A tracking camera finds a surgical saw by four reflective spheres; this part holds them in a fixed pattern. Its datum is the axis of the post it sits on, x along the saw's tool axis away from the robot; mm.

- Post: end face 20 in diameter, an M5 screw on the axis, and two 4 mm spring pins on a 13 mm circle at 90 and 240 degrees, standing 6 proud.
- Spheres: 11.5 in diameter, on M3 studs 6 long, all facing away from the saw. They stand at least 50 apart, and no two of the six distances may be within 5 of each other.
- Two M3 screws below, at x = −25 and x = 55 on y = 0, are driven straight past or through the part.
- The pattern must survive washing, steam and handling without bending.
- No glare toward the camera.
- One per saw, 50 a year.

The pattern comes first. Spheres at (−12, 0), (52, 24), (105, 0) and (90, −76) give distances of 58, 68, 77, 107, 117 and 127 mm, so the closest two differ by 9 and the camera can't confuse them.

All four studs stand on one face, so a flat plate does. It is laser-cut from 8 mm 6061: thick enough for the full 6 mm stud and the pins, and stiff enough to be handled. The outline is a bar under two of the spheres, 22 mm wide and 20 past the branch, with a lobe for the third and a branch to the fourth, which leaves out idle metal.

The two pin holes fix the angle on the post, and the M5 screw only clamps. A 7 mm hole at x = 55 lets one screw and its driver through; the plate ends at x = −20, short of the other. Tumbling rounds the cut edges, and matt anodising stops glare.

The model, in FreeCAD:

```python
"""Array plate."""

import math
import FreeCAD as App
import Part
from FreeCAD import Vector

POD_SCREWS = (128, 208)
ARRAY_AT = 153
ARRAY_T = 8
ARRAY_PINS = (13, (90, 240))
MARKERS = ((-12, 0), (52, 24), (105, 0), (90, -76))
CLEARANCE = {2: 2.4, 2.5: 2.9, 3: 3.4, 4: 4.5, 5: 5.5, 6: 6.6, 8: 9, 10: 11, 12: 13.5}


def around(circle, angles):
    return [(circle / 2 * math.cos(math.radians(a)), circle / 2 * math.sin(math.radians(a))) for a in angles]


def rounded(points):
    """A face through corners (u, v) or (u, v, radius)."""
    flat, stops = [Vector(p[0], p[1], 0) for p in points], []
    for k, p in enumerate(points):
        here = flat[k]
        if len(p) < 3 or not p[2]:
            stops.append([here])
            continue
        a = (flat[k - 1] - here).normalize()
        b = (flat[(k + 1) % len(flat)] - here).normalize()
        angle = a.getAngle(b) / 2
        leg = p[2] / math.tan(angle)
        middle = (a + b).normalize() * (p[2] / math.sin(angle) - p[2])
        stops.append([here + a * leg, here + middle, here + b * leg])
    edges = []
    for k, stop in enumerate(stops):
        if len(stop) > 1:
            edges.append(Part.Arc(*stop).toShape())
        following = stops[(k + 1) % len(stops)][0]
        if (stop[-1] - following).Length > 1e-6:
            edges.append(Part.LineSegment(stop[-1], following).toShape())
    return Part.Face(Part.Wire(edges))


ARRAY_PIN = (4, 12)  # coiled pins, which leave no play


def make_plate(outline, thick, holes):
    """A laser-cut plate; holes lists its through holes ((x, y), diameter), which are drilled."""
    plate = rounded(outline).extrude(Vector(0, 0, thick))
    bits = [Part.makeCylinder(d / 2, thick + 2, Vector(x, y, -1)) for (x, y), d in holes]
    return plate.cut(bits)


(x0, _), (x1, y1), (x2, _), (x3, y3) = MARKERS
outline = [(x0 - 8, -11, 8), (x3 - 28, -11, 8), (x3 - 8, y3 - 10, 8), (x3 + 11, y3 - 5, 8), (x3 - 8, -9, 6), (x2 + 8, -9, 8), (x2 + 8, 11, 8), (x1 + 14, 11, 6), (x1 + 8, y1 + 8, 7),
           (x1 - 8, y1 + 8, 7), (x1 - 14, 11, 6), (x0 - 8, 11, 8)]
holes = [((0, 0), CLEARANCE[5])]
holes += [(p, ARRAY_PIN[0]) for p in around(*ARRAY_PINS)]
holes += [(p, 3) for p in MARKERS]  # M3 threads, at their nominal diameter
holes += [((POD_SCREWS[1] - ARRAY_AT, 0), 7)]  # the M3 screw below, at x = 55, and its driver pass through

result = make_plate(outline, ARRAY_T, holes)
Part.show(result)
```
